The shorts of a small humanoid need hips to hang on. Under them is only a metal box, 240 mm wide, 120 mm deep and 60 mm high, with square corners. It is a length of tube with 2.5 mm walls: its left and right ends are open, and its front and back are a lattice from 4.5 mm under the top edge down. Two screw heads stand out by 1.4 mm, 6 mm under the top edge and 4 mm from a corner: one at the front right, one at the rear left.

Take the box's centre as datum. At the waist the shorts follow a rounded rectangle, nearly square in its corners: 148 mm to each side, 74 mm to the front and 82 mm to the back. The part fills the space between box and cloth near the box's top edge; its own top lies 2 mm below that edge. The cloth is fixed to it with hook-and-loop tape and comes off for service. It should soften knocks at the hip too, but the trunk's own padding takes the real falls. It goes on from above, before the trunk is fitted. We need one.

I make it one closed ring, cut from 10 mm foam sheet, with a flat aluminium bar glued in at each side. A ring can't slip round, needs no joints, drops over the box from above, and is glued at its height. In front and behind, it covers a strip of whole wall above the lattice, 240 mm long and 2.5 mm high: with the lattice's bars, that is enough for the glue.

The ring's opening is 246 × 120 mm: the box's own 240 × 120 mm, and 3 mm more at each side for the bar. So it sits close; over the two screw heads the foam gives way. The outer edge is the shorts' line. That leaves 25 mm of foam at the sides, 22 mm behind and 14 mm in front. The thinnest places are at the opening's front corners, where about 5 mm remains: enough to keep metal off the cloth.

A thickness of 10 mm gives the tape a band to hold on, and keeps the part light. It is no crash pad. Foam of 0.2 MPa over 120 × 10 mm at one side gives only 240 N, which is fit for knocks, but it needs a backing, and there the box is open. Without a bar, just the rims of its walls back the foam, 120 × 0.5 + 2 × 2.5 × 9.5 = 108 mm², and they sink in at about 22 N: too little to soften knocks from the side.

So the bar at each side, of aluminium 6061-T6, 120 × 15 × 3 mm, bridges the open end. Its top is level with the box's top edge, so it stands out 2 mm above the foam and 3 mm below, and bears on the whole rim of the top wall. Even if it rests on its two ends alone, the bar bears 240 N at 240 × 115 / 8 / 22.5 = 153 MPa, well below its yield. The two bars weigh 29 g together.

The model, in CadQuery, is the foam ring; the bars are plain lengths of 15 × 3 mm stock:

```python
"""Hip pad. x runs across the hips, and -y to the front; z = 0 is the pad's underside, 18 mm above the box's centre."""

import math
import cadquery as cq

PELVIS_L = 240
PELVIS_D = 120
HIP_PAD_T = 10
HIP_BAR_T = 3  # a flat aluminium bar, 120 x 15, is glued in at each side and bridges the box's open end
SHORTS_ROWS = [(486, 163, 77, 91, 5.2), (505, 159.5, 76, 89, 5.1), (525, 154.5, 75, 86, 4.8), (546, 148, 74, 82, 4.5), (566, 148, 74, 82, 4.5), (592, 148, 74, 82, 4.5)]
BOTH = (1, -1)


def arch(x0, x1, depth, n):
    """Half a superellipse, from x1 over the depth to x0. n: 2 an ellipse, 6 nearly square."""
    x, half = (x0 + x1) / 2, (x1 - x0) / 2
    turns = [k * math.pi / 400 for k in range(401)]
    fine = [cq.Vector(x + half * math.copysign(abs(math.cos(t)) ** (2 / n), math.cos(t)), depth * math.sin(t) ** (2 / n) if 0 < k < 400 else 0, 0) for k, t in enumerate(turns)]
    run = [0]
    for a, b in zip(fine, fine[1:]):
        run.append(run[-1] + (b - a).Length)
    points = [fine[0]]
    for k in range(1, 16):
        s = run[-1] * k / 16
        i = sum(r <= s for r in run) - 1
        points.append(fine[i] + (fine[i + 1] - fine[i]) * ((s - run[i]) / (run[i + 1] - run[i])))
    points.append(fine[-1])
    ways = [cq.Vector(0, math.copysign(run[-1] / 16, e * depth), 0) for e in BOTH]
    return cq.Edge.makeSpline(points, tangents=ways, parameters=list(range(17)), scale=False)


def hip_pad_outline():
    _, half_width, front, back, n = SHORTS_ROWS[-1]
    rim = cq.Wire.assembleEdges([arch(-half_width, half_width, depth, n) for depth in (back, -front)])
    return (
        cq.Sketch()
        .face(rim)
        .rect(PELVIS_L + 2 * HIP_BAR_T, PELVIS_D, mode="s")
        .clean()
    )


result = cq.Workplane("XY").placeSketch(hip_pad_outline()).extrude(HIP_PAD_T)
```
